- Short guide that holds the edge of a loose dividing panel in a delivery robot's cabins, so that staff can slide the panel in and out by hand.
- Panel: plastic sheet, nominally 4 mm thick.
- Seats: the flat plastic back wall of a cabin, and the flat painted steel roof. Neither may be drilled from inside, and the same guide should serve both.
- Room: up to 12 mm off the seat and 80 mm along it.
- Load: an order of 5 kg leaning on the panel, taken as 50 N sideways at one guide's mouth, 10 mm off the seat.
- Wiped with disinfectant. Five per robot, 15,000 a year.

One constant section does the whole job, so I have a PVC channel extruded and saw it into lengths of 70. At 15,000 pieces a year the die is soon paid for, and a piece needs no other work.

The channel is 7.4 wide and 10 high, with walls of 1.5. That leaves a slot of 4.4 for the 4 mm sheet: loose enough to slide, tight enough not to rattle much. Over the last 2 mm the lips open to 5.4, which leads the panel in when someone fits it by feel.

The base is flat and plain, because glue has to hold it on both seats. A push of 50 N at the mouth tips the rail with 500 N mm. On a footprint of 70 × 7.4 that peels with 500 × 6/(70 × 7.4²) = 0.8 MPa, a modest demand on a structural adhesive on clean, roughened faces.

The model, in FreeCAD:

```python
"""Divider rail."""

import FreeCAD as App
import Part
from FreeCAD import Vector

RAIL = (7.4, 10, 70)


def both_sides(half):
    """An outline from its half at +x."""
    return half + [(-x, y) for x, y in half[::-1]]


def rail_outline():
    half, wall = RAIL[0] / 2, 1.5
    return both_sides([(half, 0), (half, RAIL[1]), (half - wall + 0.5, RAIL[1]), (half - wall, RAIL[1] - 2), (half - wall, wall)])


points = [Vector(x, y, -RAIL[2] / 2) for x, y in rail_outline()]
rail = Part.Face(Part.makePolygon(points + points[:1])).extrude(Vector(0, 0, RAIL[2]))

result = rail
Part.show(result)
```
